This is the front left upright of an outdoor cabinet's frame. Heights are from its foot, which stands on a 25 mm square rail.

- A roof rail, 25 mm wide, lies on its top. The rail's underside is at 942.4 on the post's centre line and falls 12° toward the front.
- A 5 mm hinge plate meets the rear face from 718 to 898. It brings 35 N m of bending, sideways.
- An equipment panel lies on the front face, with 4.2 mm tapping screws at 68, 388 and 708.
- A tray inside the frame takes a tapping screw, 4.2 × 13 mm, at 783, driven inward from outside the frame.
- A cable clip sits on the outer face, with a 4.2 mm tapping screw at 435.

Conditions are damp. Make 200 a year.

A closed tube resists the hinge's bending and gives flat faces for everything that mounts here. I take 25 × 25 × 1.5 square tube in 304 stainless, as wide as the rails it is welded to, sawn square at the foot and at 12° at the top so that the roof rail lies on it without a gap.

The panel's screws and the clip bite into one wall each, in 3.3 mm pilot holes. The tray's screw is different: it is only 13 mm long, so its head must sit inside the tube. So the inner wall has a 4.5 mm clearance hole, and the outer wall a 10 mm hole in line with it for screw and driver.

That pair of holes is the weakest section, since both walls work in sideways bending. About 710 mm³ of section modulus is left there, and 35 N m gives 49 MPa, far below the steel's yield. The post is passivated after welding.

CAD program (build123d, mm):

```python
"""Left front post."""

import math
from build123d import *

X, Y, Z = Vector(1, 0, 0), Vector(0, 1, 0), Vector(0, 0, 1)
CUT = Mode.SUBTRACT
UP = (Align.CENTER, Align.CENTER, Align.MIN)


def cos(degrees):
    return math.cos(math.radians(degrees))


def tan(degrees):
    return math.tan(math.radians(degrees))


def at(point, z=Z, x=None):
    """The place at a point whose own z axis runs along z."""
    return Location(Plane(point, x_dir=x, z_dir=z))


def spot(place, x=0, y=0, z=0):
    """A point of a placed piece, in the frame of the product."""
    return (place * Pos(x, y, z)).position


def way(place, direction):
    return spot(place, *direction) - place.position


HEIGHT, FRONT = 1136, 404
TOP_SLOPE = 12
TOP = Pos(0, 0, HEIGHT - FRONT * tan(TOP_SLOPE)) * Rot(TOP_SLOPE, 0, 0)
PLINTH_UNDER = 3.5
PLINTH_WALL = 3.5
LID_T = 5
PAD_T = 2
TUBE, TUBE_WALL, TUBE_R = 25, 1.5, 2
BASE_Z = PLINTH_UNDER + PLINTH_WALL
FRONT_POST_Y, REAR_POST_Y = -202.5, 147.5
TOP_RAIL_Z = -LID_T - PAD_T - TUBE / 2
PAN_Z = BASE_Z + TUBE
TRAY_SCREW_Z = 815
BULKHEAD_SCREW_Z = (100, 420, 740)
MAINS_Z = 400
MOTOR_CABLE_Z = 478
CLIP_DROP = 11
CLIPS = [(-1, FRONT_POST_Y, MOTOR_CABLE_Z), (1, FRONT_POST_Y, MOTOR_CABLE_Z), (1, FRONT_POST_Y, MAINS_Z), (1, REAR_POST_Y, MAINS_Z)]
PILOT = {2.9: 2.3, 3.5: 2.8, 4.2: 3.3}  # for tapping screws
CLEAR = {2.9: 3.2, 3: 3.4, 3.5: 4, 4: 4.5, 4.2: 4.5, 5: 5.5, 8: 9}
ACCESS_D = 10


def rod(start, along, d, length, mode=Mode.ADD):
    with Locations(at(start, along)):
        Cylinder(d / 2, length, align=UP, mode=mode)


def bore(start, along, d, length):
    rod(start, along, d, length, CUT)


def square_tube(length, w=TUBE, h=TUBE, wall=TUBE_WALL, r=TUBE_R):
    with BuildSketch() as s:
        RectangleRounded(w, h, r)
        RectangleRounded(w - 2 * wall, h - 2 * wall, r - wall, mode=CUT) if r > wall else Rectangle(w - 2 * wall, h - 2 * wall, mode=CUT)
    extrude(s.sketch, length)


def post_length(y):
    return HEIGHT - (FRONT - y) * tan(TOP_SLOPE) + (TOP_RAIL_Z - TUBE / 2) / cos(TOP_SLOPE) - PAN_Z


def clip_holes(side, y):
    return [z - CLIP_DROP - PAN_Z for s, post_y, z in CLIPS if (s, post_y) == (side, y)]


def post(side, y):
    square_tube(post_length(y) + TUBE)
    split(bisect_by=Plane((0, 0, post_length(y)), z_dir=way(TOP, Z)), keep=Keep.BOTTOM)
    bore((-TUBE, 0, TRAY_SCREW_Z - PAN_Z), X, CLEAR[4.2], 2 * TUBE)
    bore((0, 0, TRAY_SCREW_Z - PAN_Z), side * X, ACCESS_D, TUBE)
    for z in clip_holes(side, y):
        bore((0, 0, z), side * X, PILOT[4.2], TUBE)


side = -1

with BuildPart() as p:
    post(side, FRONT_POST_Y)
    for z in BULKHEAD_SCREW_Z:
        bore((0, -TUBE, z - PAN_Z), Y, PILOT[4.2], TUBE)

result = p.part
```
